A drawer tray of 11 kg slides on a powder-coated deck, on one runner at each side. Two trays a machine make four runners, 48 a year. The runner keeps the tray 16 mm above the deck, guides it and limits its travel to 480 mm.

Beside each runner stands a fixed rail. In its lower edge is an undercut 4 mm deep and 8 mm high, measured from the deck. The rail's face is 18.2 mm from the runner's centre line. When the tray is out and someone leans on its handle, the rear of each runner lifts with about 50 N.

A 6 mm screw end stands 8 mm up from the deck on the centre line. With the tray in, it is 239 mm ahead of the runner's middle. Two M5 cap screws go up through the runner into the tray, 262 mm either side of the middle. No grease is allowed.

Running dry on a powder-coated deck suggests acetal. Each runner is milled from a block and is 36 mm wide without its tongue, 550 mm long and 16 mm high.

A tongue along the lower outer edge stands out 3.8 mm, reaches 3.6 mm under the rail and is 7.7 mm high. It has 0.3 mm of play below the undercut's roof, and the runner's side clears the rail by 0.2 mm. When the rear lifts, the tongue catches and the tray cannot tip. At 50 N a root this thick is hardly stressed.

The stop is a groove in the underside, 8 mm wide and 488 mm long with round ends. The screw end starts 2 mm short of one end and meets the other after 480 mm. The groove is 10 mm deep, 2 mm more than the screw stands up, and leaves 6 mm of material above.

The M5 heads sit in pockets 6 mm deep, clear of the deck.

The part in build123d (millimetres):

```python
"""Tray runner. Its tongue runs under the rail's lip; a screw stands up from the deck in its groove, and stops the tray when it is out."""

import math
from build123d import *

TRAY_LIFT = 16
TRAY_OUT = 480
TRAY_PLAY = 0.2
RAIL_REBATE, STOP_GROOVE = (4, 8), (8, 10)  # wide and high: for the runner's tongue, and for the stop screw
RUNNER, RUNNER_SCREW = (36, 550), 262
CLEAR = {3: 3.4, 4: 4.5, 5: 5.5, 6: 6.6, 8: 9, 12: 13.5}
SINK = {3: 6.5, 4: 8, 5: 10, 6: 11, 8: 15}
CUT = Mode.SUBTRACT
MIDDLE = ((0, 0),)
X = Vector(1, 0, 0)
Z = Vector(0, 0, 1)
FRONT = Plane.XZ
UNDER = Plane((0, 0, 0), X, -Z)
sin = lambda a: math.sin(math.radians(a))
tan = lambda a: math.tan(math.radians(a))


def grid(dx, dy, x=0, y=0):
    return [(x + i * dx / 2, y + j * dy / 2) for i in ((-1, 1) if dx else (0,)) for j in ((-1, 1) if dy else (0,))]


def rectangle(x0, x1, y0, y1, r=0):
    return [(x0, y0, r), (x1, y0, r), (x1, y1, r), (x0, y1, r)]


def outline(corners):
    """A flat face through corners (x, y) or (x, y, radius)."""
    points, runs = [Vector(*c[:2]) for c in corners], []
    for k, (corner, p) in enumerate(zip(corners, points)):
        r = corner[2] if len(corner) > 2 else 0
        a, b = (points[k - 1] - p).normalized(), (points[(k + 1) % len(points)] - p).normalized()
        half = a.get_angle(b) / 2
        runs.append([p + a * (r / tan(half)), p + (a + b).normalized() * (r / sin(half) - r), p + b * (r / tan(half))] if r else [p])
    edges = [Edge.make_three_point_arc(*run) for run in runs if len(run) > 1]
    edges += [Edge.make_line(a[-1], b[0]) for a, b in zip(runs, runs[1:] + runs[:1]) if (a[-1] - b[0]).length > 1e-6]
    return Face(Wire.combine(edges)[0])


def prism(corners, z0, z1, on=Plane.XY, mode=Mode.ADD):
    extrude(on.offset(z0) * outline(corners), z1 - z0, dir=on.z_dir, mode=mode)


def block(x0, x1, y0, y1, z0, z1, r=0, on=Plane.XY, mode=Mode.ADD):
    prism(rectangle(x0, x1, y0, y1, r), z0, z1, on, mode)


def turned(corners, spots=MIDDLE, on=Plane.XY, mode=Mode.ADD):
    """Revolves a profile of (radius, z) or (radius, z, corner radius) about z, at each spot."""
    solid = Solid.revolve(FRONT * outline(corners), 360, Axis.Z)
    add([solid.moved(on.location * Pos(*spot)) for spot in spots], mode=mode)


def counterbored(m, top, floor, low, spots=MIDDLE, on=Plane.XY):
    turned([(0, top), (SINK[m] / 2, top), (SINK[m] / 2, floor), (CLEAR[m] / 2, floor), (CLEAR[m] / 2, low), (0, low)], spots, on, CUT)


STOP_RUN = TRAY_OUT / 2 + STOP_GROOVE[0] / 2


def stop_groove():
    half = STOP_GROOVE[0] / 2
    return outline(rectangle(-half, half, -STOP_RUN, STOP_RUN, half))


(wide, long), (lip, high) = RUNNER, RAIL_REBATE
with BuildPart() as part:
    block(-wide / 2, wide / 2 + lip - TRAY_PLAY, -long / 2, long / 2, 0, TRAY_LIFT, 5)
    block(wide / 2, wide, -long, long, high - 0.3, TRAY_LIFT, mode=CUT)
    extrude(stop_groove(), STOP_GROOVE[1], dir=Z, mode=CUT)
    counterbored(5, 0, -6, -TRAY_LIFT, grid(0, 2 * RUNNER_SCREW), UNDER)

result = part.part
```
